- Locates a gripper's cap on its housing. One of the two sleeves also carries air across the joint.
- Datum: the joint face, on the axis of the air passage.
- Housing side: 3 mm seat, from 0.8 to 2.2 mm deep; above it the hole is widened for the O-ring.
- Cap side: 3 mm seat, 3.0 mm deep.
- Passages beyond the seats: 2 mm.
- An O-ring of 3.5 mm bore lies round the sleeve at the joint and does the sealing.
- Air up to 6.5 bar, which may carry moisture. No load beyond locating the cap while its screws are tightened.
- 3,000 a year; pushed in by hand.

A plain tube does both jobs. It must drop in by hand yet locate, so the outside is 2.98 mm, 0.02 mm under the seats. The seats offer 5.2 mm of depth together. At 5.0 mm long the sleeve can never hold the joint open, and it is trapped without any fixing.

The bore is 1.8 mm, close to the 2 mm passages, and leaves a 0.59 mm wall. A larger bore would leave little of the end face once the outer edges are broken by 0.3 mm, and those chamfers are what guide it into the seats.

Moist air would rust plain steel in a fit this close, so I turn it from 303 stainless bar.

CAD program (FreeCAD, mm):

```python
"""Cap sleeve. Locates the cap and carries the air across the joint.

z = 0 is the sleeve's end in the housing, 2.2 mm below the joint face; +Z points into the cap.
"""

import FreeCAD as App
import Part
from FreeCAD import Vector

EDGE = 0.3  # edge breaks and lead-ins
CAP_SLEEVE_D = 3
CAP_SLEEVE_BORE = 1.8
CAP_SLEEVE_L = 5
SLEEVE_PLAY = 0.02
seat_d = CAP_SLEEVE_D
bore = CAP_SLEEVE_BORE
length = CAP_SLEEVE_L

bush = Part.makeCylinder((seat_d - SLEEVE_PLAY) / 2, length)
bush = bush.makeChamfer(EDGE, [e for e in bush.Edges if isinstance(e.Curve, Part.Circle)])
bush = bush.cut(Part.makeCylinder(bore / 2, length + 2, Vector(0, 0, -1)))

result = bush
Part.show(result)
```
